The vertical axis of a dispensing robot needs a backbone, 300 a year. The horizontal beam behind it also needs rail seats, a belt trough and a motor behind the belt, so shared tooling would be welcome.

Heights are from the carriage joint's centre, depths from the rail's seat, widths from the centre line, positive to the left seen from the front.
- Carriage, 39 behind the seat: M5 at heights ±51, widths ±18.5; 4 mm dowels at ±51, width 9.
- Rail: 15 wide, 200 long, centred at +10, width −30.5, M3 every 40.
- Motor mount, 57 high, 78 wide, entering from behind at +132 and shifting ±2; M4 on 20 x 67; pulley 22 across. Idler pin M5 at −85.5.
- Stop blocks, width 28: M3 at −112, −104, +124, +132.
- Spring post M4 at +162, width 40.5. Sensor at +95, width 24.5, on two M3 19 apart across the width; its plug needs an opening in the web, and its lead leaves through a 10 mm grommet hole in the back at +93, width 24.5.
- End caps, top and bottom: M3 at widths ±46, 8 and 33 behind the seat.
- Load: 65 N hanging 83 ahead of the seat; belt pull up to 125 N.
- Room: −170 to +200.

I choose a closed box with a working face in front: 104 x 54 mm, extruded in 6063-T6 and sawn to 318 mm. The section has two rail seats with shoulders and a belt trough between them, so the beam can be cut from it too. Here one seat takes the rail, and the other side holds stops, sensor and spring.

The load is 65 N x 83 mm = 5.4 N m at the rail's seat, and 65 N x 122 mm = 7.9 N m at the carriage joint. It hangs parallel to the box, so it bends it and doesn't twist it, and the closed box takes that without trouble. The rail's M3 screws have a 9 mm web to thread into.

The back wall is 5 mm and has a window 64 x 79 mm, through which the 57 x 78 mm motor mount reaches the web with room for its 2 mm shift. A slot of 28 x 24 mm lets the pulley through.

The carriage screws pass 9 mm holes in the web and clamp the back wall, so they are tightened from the front. A dowel hole and a slot set the axis upright. All front features are machined in one set-up.

CAD program (FreeCAD, mm):

```python
"""Z body. x is the height above the bench, with the carriage joint's centre at x = 470; y is the width; z = 0 is the rail's seat, and +z looks to the front."""

import math
import FreeCAD as App
import Part
from FreeCAD import Vector

LEAD_HOLE = 10
BEAM_Z = 470
Z_X = -12
TRAVELS, OVERTRAVEL = {"X": (-250 - Z_X, 250 - Z_X), "Y1": (-100, 200), "Y2": (-100, 200), "Z": (-100, 0)}, 1
RANGES = {name: (low - OVERTRAVEL, high + OVERTRAVEL) for name, (low, high) in TRAVELS.items()}  # from buffer to buffer
RAIL_W = 15
RAIL_PITCH = 40
RAILS = {"X": 600, "Y": 400, "Z": 200}
MOUNT_HOLES = (20, 67)
PULLEY_SLOT = (28, 24)
STOP_SCREWS = (14, 22)
BUFFER_L = 10
CARRIAGE_BUFFER = (28, 25)
SENSOR_PITCH = 19
SENSOR_LEAD = 35
Z_SENSOR = 24.5
AXIS_HALF, AXIS_BACK, AXIS_LIP, WEB, TROUGH, BACK_WALL, SHOULDER = 52, -39, 15, -9, -2, 5, 2
AXIS_PORTS = [(s * 46, z) for s in (-1, 1) for z in (-8, -33)]
RAIL_Y = 30.5
CARRIAGE_L = 78
ARM_Y = 51
ARM_SCREWS = (-18.5, 0, 18.5)
ARM_DOWEL_X = -9
Z_BOTTOM = 323
Z_TOP = 641
Z_AT = 530
Z_MOTOR, Z_IDLER, Z_RAIL_AT, Z_LEAD, POST_TAPPED = 602, 384.5, 480, 563, 7.5
SPRING_Y = 40.5
SPRING_TOP = 632
COARSE = {3: 0.5, 4: 0.7, 5: 0.8, 6: 1, 8: 1.25, 12: 1.75}
CLEARANCE = {3: 3.4, 4: 4.5, 5: 5.5, 6: 6.6, 8: 9}
PX, NX, PZ, NZ = (Vector(*v) for v in ((1, 0, 0), (-1, 0, 0), (0, 0, 1), (0, 0, -1)))
BOTH = (-1, 1)


def corners(dx, dy, x=0, y=0):
    """The four points of a dx by dy pattern about x, y."""
    return [(x + i * dx / 2, y + j * dy / 2) for i in BOTH for j in BOTH]


def symmetric(half):
    """An outline from its right half."""
    return [*half, *((-p[0], *p[1:]) for p in reversed(half))]


def outline(points, radius=0):
    """A polygon's face in XY; a point's third number is the radius of that corner."""
    flat = [Vector(p[0], p[1], 0) for p in points]
    count = len(flat)
    spans = []
    for i, (x, y, *own) in enumerate(points):
        p = flat[i]
        r = own[0] if own else radius
        if not r:
            spans.append([p])
            continue
        a = (flat[i - 1] - p).normalize()
        b = (flat[(i + 1) % count] - p).normalize()
        half = a.getAngle(b) / 2
        reach = r / math.tan(half)
        middle = p + (a + b).normalize() * (r / math.sin(half) - r)
        spans.append([p + a * reach, middle, p + b * reach])
    edges = []
    for i, span in enumerate(spans):
        if len(span) == 3:
            edges.append(Part.Arc(*span).toShape())
        edges.append(Part.LineSegment(span[-1], spans[(i + 1) % count][0]).toShape())
    return Part.Face(Part.Wire(edges))


def panel(x0, x1, y0, y1, radius=0):
    return outline([(x0, y0), (x1, y0), (x1, y1), (x0, y1)], radius)


def slot(p, pitch, d, depth):
    """A slot along x about p, cut upwards; pitch is the distance between the centres of its ends."""
    a, r = pitch / 2, d / 2
    p1, p2, p3, p4 = (p + Vector(x, y, 0) for x, y in ((-a, -r), (a, -r), (a, r), (-a, r)))
    wire = Part.Wire([
        Part.LineSegment(p1, p2).toShape(),
        Part.Arc(p2, p + Vector(a + r, 0, 0), p3).toShape(),
        Part.LineSegment(p3, p4).toShape(),
        Part.Arc(p4, p - Vector(a + r, 0, 0), p1).toShape(),
    ])
    return Part.Face(wire).extrude(Vector(0, 0, depth))


def hole(points, way, d, depth, pitch=0, blind=False):
    """Drilled holes that enter at points. pitch: tapped"""
    core, past = round(d - pitch, 1) / 2, 3 * pitch
    drills = []
    for point in points:
        p = Vector(*point)
        drill = Part.makeCylinder(d / 2, depth, p, way)
        if blind:
            run_out = Part.makeCylinder(core, past, p + way * depth, way)
            tip = Part.makeCone(core, 0, 0.6 * core, p + way * (depth + past), way)
            drill = drill.fuse([run_out, tip])
        drills.append(drill)
    return drills


def tapped(points, way, m, depth, blind=False):
    return hole(points, way, m, depth, COARSE[m], blind)


def clearance(points, way, m, depth):
    return hole(points, way, CLEARANCE[m], depth)


def dowel_seats(points, d, depth):
    """Slips over two pins: a reamed hole locates the piece, and a slot in line with it clocks it."""
    first, second = points
    return hole([first], PZ, d + 0.02, depth) + [slot(Vector(*second), 2, d + 0.02, depth)]


def rail_holes(length):
    count = round(length / RAIL_PITCH)
    return [(k - (count - 1) / 2) * RAIL_PITCH for k in range(count)]


Z_STOPS = [(Z_AT + end + s * (CARRIAGE_L / 2 + BUFFER_L), s) for end, s in zip(RANGES["Z"], BOTH)]
Z_HOME = Z_AT + SENSOR_LEAD
Z_BODY_SCREWS = corners(2 * ARM_Y, 2 * ARM_SCREWS[2], BEAM_Z)


def sensor_holes(x, y, depth):
    return hole([(x, y, 0)], NZ, LEAD_HOLE + 2, depth) + tapped([(x, y + s * SENSOR_PITCH / 2, 0) for s in BOTH], NZ, 3, depth)


def axis_body(start, length):
    """A closed box behind the web; two rail seats with shoulders and the belt's trough before it."""
    inner = AXIS_BACK + BACK_WALL
    along = Vector(0, 0, length)
    body = outline(symmetric([(AXIS_HALF, AXIS_BACK, 1), (AXIS_HALF, AXIS_LIP, 2), (47, AXIS_LIP), (47, SHOULDER), (RAIL_Y + RAIL_W / 2, SHOULDER, 0),
                              (RAIL_Y + RAIL_W / 2, 0, 0), (12.5, 0, 0), (12.5, TROUGH, 0)]), 0.5).extrude(along)
    cuts = [outline(symmetric([(40, inner, 0.5), (40, -27), (47, -25), (47, -16), (40, -14), (40, WEB, 0.5)]), 1).extrude(along)]
    for y in (-AXIS_HALF, AXIS_HALF):
        for z in (-17, 3):
            cuts.append(outline([(y - 1, z), (y, z - 2), (y + 1, z), (y, z + 2)]).extrude(along))
    # the profile's x and y become the part's y and z
    place = App.Placement(Vector(start, 0, 0), App.Rotation(Vector(1, 1, 1), 120))
    return body.cut(cuts).transformed(place.toMatrix())


def drive_openings(motor, idler):
    """The motor's window in the back, the pulley's slot in the web, and the threads of mount and idler"""
    back = panel(motor - 32, motor + 32, -39.5, 39.5, 5.2).translated(Vector(0, 0, AXIS_BACK))
    length, width = PULLEY_SLOT
    return [
        back.extrude(Vector(0, 0, BACK_WALL)),
        slot(Vector(motor, 0, WEB), length - width, width, -WEB),
        *tapped([(x, y, 0) for x, y in corners(*MOUNT_HOLES, motor)], NZ, 4, -WEB),
        *tapped([(idler, 0, TROUGH)], NZ, 5, TROUGH - WEB),
    ]


Z_ENDS = ((Z_BOTTOM, PX), (Z_TOP, NX))

part = axis_body(Z_BOTTOM, Z_TOP - Z_BOTTOM)
cuts = drive_openings(Z_MOTOR, Z_IDLER)
cuts += tapped([(Z_RAIL_AT + x, -RAIL_Y, 0) for x in rail_holes(RAILS["Z"])], NZ, 3, -WEB)
cuts += tapped([(face + s * x, CARRIAGE_BUFFER[0], 0) for face, s in Z_STOPS for x in STOP_SCREWS], NZ, 3, -WEB)
cuts += sensor_holes(Z_HOME, Z_SENSOR, -WEB)
cuts += tapped([(SPRING_TOP, SPRING_Y, SHOULDER)], NZ, 4, POST_TAPPED, blind=True)
cuts += hole([(x, y, 0) for x, y in Z_BODY_SCREWS], NZ, 9, -WEB)  # the screws pass the web and bear on the back
cuts += clearance([(x, y, AXIS_BACK) for x, y in Z_BODY_SCREWS], PZ, 5, BACK_WALL)
cuts += dowel_seats([(BEAM_Z + s * ARM_Y, -ARM_DOWEL_X, AXIS_BACK) for s in BOTH], 4, BACK_WALL)
cuts += hole([(Z_LEAD, Z_SENSOR, AXIS_BACK)], PZ, LEAD_HOLE, BACK_WALL)
for x, way in Z_ENDS:
    cuts += tapped([(x, y, z) for y, z in AXIS_PORTS], way, 3, 8, blind=True)

result = part.cut(cuts)
Part.show(result)
```
